- Keeps two aluminium plates 18 mm apart, with an M6 screw through it. Four stand between each pair of plates.
- It is used in two places: under a tray that holds a small stack of cards, and in a moving suction head.
- In the head, an air cylinder presses down with up to 220 N through a set of four, and the spacers are lifted and lowered every cycle, so they should be light.
- The plates must stay parallel, so all four of a set need the same length.
- The screw is tightened to about 6 kN.
- 80 a year, in a clean, dry room.

The cylinder's 220 N is only 55 N on each spacer. The screw's 6 kN counts for more, and it must not dent the plates. I make the spacer 20 mm across with a 6.6 mm hole for the M6. After a 0.5 mm chamfer, about 249 mm² of end face remain, so the clamping pressure is 24 MPa, well within what aluminium stands.

6061 keeps it light, at about 14 g, and matches the plates, so both grow alike when warm.

It is turned from bar, drilled, parted off and faced to 18 mm. Facing gives ends square to the hole and the same length throughout a set. The chamfers take off the outer burr that would otherwise hold a plate away. It is anodised.

CAD program (build123d, mm):

```python
"""Spacer."""

from functools import cache
from build123d import *

SPACER_D, SPACER_L = 20, 18
CLEARANCE = {3: 3.4, 4: 4.5, 5: 5.5, 6: 6.6, 8: 9, 10: 11}
LEAD_IN = 0.5
UP, DOWN = (Align.CENTER, Align.CENTER, Align.MIN), (Align.CENTER, Align.CENTER, Align.MAX)


def drill(d, places, depth):
    with Locations(*places):
        Cylinder(d / 2, depth, align=DOWN, mode=Mode.SUBTRACT)


@cache
def make_spacer():
    with BuildPart() as spacer:
        Cylinder(SPACER_D / 2, SPACER_L, align=UP)
        chamfer(spacer.edges().filter_by(GeomType.CIRCLE), LEAD_IN)
        drill(CLEARANCE[6], [Pos(0, 0, SPACER_L)], SPACER_L)
    return spacer.part


result = make_spacer()
```
